- One of two lids over a tank's filler and lifting points; taken off by hand several times a day, without tools.
- Datum: the housing's ledge, z = 0, on the mast's axis; front is +y. This lid covers x < 0 and meets the other at x = 0.
- Well in the housing: side wall at x = -134, front wall at y = 128, a 10 radius between them, rim at z = 14.
- The ledge is open over the tank from x = -110 to 110 and from y = -126 to 108.
- At the rear the well runs out into a hand recess, floor at z = -45, its front wall at y = -146. Its side wall leans in from x = -133.7 at the ledge to -132.9 at the floor. The housing's rear face is at y = -166.
- A collar, 100 square with 28 corners, stands on the axis.
- Two steel discs, 10 across, lie flush in the ledge at (-64, 119) and (-64, -136).
- Screw heads, 8 wide and 3.5 high, at (-120, -115) and (-120, 100).
- Spilt disinfectant. 1,000 a year.

No tools and frequent use suggest magnets, and the steel discs are there to take them. Two cups under the lid each hold an 8 × 4 magnet, bonded in, with its face on the disc.

The lid is moulded in dark ABS, 2.5 thick. Its top lies at z = 7, so its underside at 4.5 clears the screw heads by 1 mm. Ribs of that height stand on the ledge: one along the outer side and one across at each magnet. They carry a hand's weight and stiffen the flat top.

At the rear the top curves down with a 21 radius, flush with the housing's face, and ends in a lip at z = -13. The recess's floor is 32 lower, enough for fingers to hook under the lip and tip the lid off its rear magnet first.

Gaps are 1 mm at the well's side wall, 0.5 beside the lip, where the recess is narrower, and 0.5 at the front and at the middle line. The cut-out leaves 1 mm round the collar.

The model, in build123d:

```python
"""Left lid. Its origin lies on the floor under the mast, 718 below the brief's datum."""

from build123d import *

HOUSING_Y = 166
WELL_X, WELL_FRONT, LEDGE_Z = 134, 128, 718
LID_TOP, LID_T, LID_BROW, LID_LIP, LID_GAP = 725, 2.5, 21, 705, 0.5
LID_MAGNET = (8, 4)
LID_RIB_X = 64
LID_RIB_Y = (WELL_FRONT - 9, -136)
COLLAR_W = 100
COLLAR_R = 28


def outline(points, plane=Plane.XZ):
    """A polygon on a plane; a third number rounds that corner."""
    turn = sum(a[0] * b[1] - b[0] * a[1] for a, b in zip(points, points[1:] + points[:1]))
    with BuildSketch(plane) as sketch:
        Polygon(*[p[:2] for p in (points if turn > 0 else points[::-1])], align=None)
        for x, y, *radius in points:
            if radius:
                fillet(sketch.vertices().sort_by_distance((x, y, 0))[0], radius[0])
    return sketch.sketch


def pad(z, half_x, half_y, radius, y=0, x=0, plane=Plane.XY):
    """A rounded rectangle, z off a plane."""
    with BuildSketch(plane.offset(z)) as sketch:
        with Locations((x, y)):
            RectangleRounded(2 * half_x, 2 * half_y, radius)
    return sketch.sketch


def peg(start, way, length, d, d_end=None):
    """A pin, boss or bore from a point along a direction; it tapers to d_end."""
    plane = Plane(start, z_dir=way)
    return Solid.make_cone(d / 2, d_end / 2, length, plane) if d_end else Solid.make_cylinder(d / 2, length, plane)


def block(x, y, z):
    """A box between three pairs of coordinates."""
    return Solid.make_box(*(abs(b - a) for a, b in (x, y, z)), Plane((min(x), min(y), min(z))))


UP = (0, 0, 1)
CUT = Mode.SUBTRACT


def lid_line(inset):
    """The lid's side profile, from the front over the brow to the lip."""
    rear = -HOUSING_Y + inset
    return [(WELL_FRONT - LID_GAP, LID_TOP - inset), (rear, LID_TOP - inset, LID_BROW - inset), (rear - 0.05, LID_TOP - LID_BROW - 2)]


def make_right_lid():
    under, outer = LID_TOP - LID_T, WELL_X - LID_GAP - 0.5
    with BuildPart() as lid:
        extrude(outline(lid_line(0) + lid_line(LID_T)[::-1], Plane.YZ.offset(LID_GAP)), outer - LID_GAP, dir=(1, 0, 0))
        add(block((0, 200), (-200, 0), (0, LID_LIP)), mode=CUT)
        fillet(lid.edges().filter_by(Axis.Z).group_by(Axis.Y)[-1].sort_by(Axis.X)[-1], 10)
        for x, y, half_x, half_y in [(outer - 4, -10, 0.8, 122), *[(LID_RIB_X, y, 58, 0.8) for y in LID_RIB_Y]]:  # ribs that stand on the ledge
            loft([pad(under + 0.5, half_x, half_y, 0.5, y, x), pad(LEDGE_Z, half_x - 0.15, half_y - 0.15, 0.5, y, x)])
        for y in LID_RIB_Y:  # cups for the magnets
            add(peg((LID_RIB_X, y, LEDGE_Z), UP, under + 0.5 - LEDGE_Z, LID_MAGNET[0] + 2.8, LID_MAGNET[0] + 3.1))
            add(peg((LID_RIB_X, y, LEDGE_Z), UP, LID_MAGNET[1], LID_MAGNET[0] + 0.2, LID_MAGNET[0] + 0.1), mode=CUT)
        extrude(pad(LEDGE_Z, COLLAR_W / 2 + 1, COLLAR_W / 2 + 1, COLLAR_R + 1), 10, mode=CUT)
    return lid.part


with BuildPart() as lid:
    add(make_right_lid())
    mirror(about=Plane.YZ, mode=Mode.REPLACE)

result = lid.part
```
